The plunger button of a hand pipette is hollow at the top. Design the lid that closes it and gives the thumb a flat surface.

The button is moulded in PVDF. Measured down from its top face, the recess is:

- 13.0 mm in diameter to 1.6 mm deep
- 13.6 mm in diameter from there to 2.6 mm deep
- then a ledge that runs in to 11.2 mm, with open space below

The lid should finish level with the button's top and stay in for good. There is no access from below once it is fitted.

A thumb presses on it with up to 40 N, all day. It is wiped with 70% ethanol and steamed at 121 °C for 20 minutes. One goes on each of 4,000 instruments a year.

The lid is a shallow moulded cup turned upside down, 2.6 mm high to fill the recess. It is PVDF like the button, so both swell and shrink alike in the steam, and ethanol does not harm it.

The disc is 1.3 mm thick and the rim below it about 1 mm, so there is no thick lump to sink under the visible face. The rim stands on the button's ledge over a band 0.8 mm wide and carries the thumb. With 40 N spread over the disc, the bending stress is about 3 x 3.35 / 8 x 40 / (π x 1.3²) = 9.5 MPa, low for PVDF.

A bead 13.6 mm across snaps into the wider part of the recess. It has to squeeze 0.3 mm a side through the 13 mm mouth, so its lower side tapers to 12.8 mm as a lead-in. Its upper side is square and does not slip back out. Above the bead the lid is 12.96 mm, a gap of 0.02 mm a side. The mould parts on the bead.

The model, in CadQuery:

```python
"""Button cap. X runs up from the rim's foot on the button's ledge, at 0, to the top face, at 2.6."""

import cadquery as cq

BUTTON_CAP_D = 13
CAP_L = 2.6
BEAD = 0.3


def turned(*outline):
    """Revolves an outline of (x, radius) about the X axis."""
    return cq.Workplane("XY").polyline(outline).close().revolve(360, (0, 0, 0), (1, 0, 0))


r = BUTTON_CAP_D / 2
cap = turned(
    (0, r - 1),
    (0, r - 0.1),
    (0.6, r + BEAD),
    (CAP_L - 1.65, r + BEAD),
    (CAP_L - 1.65, r - 0.02),
    (CAP_L, r - 0.02),
    (CAP_L, 0),
    (1.3, 0),
    (1.3, r - 1.05),
)

result = cap
```
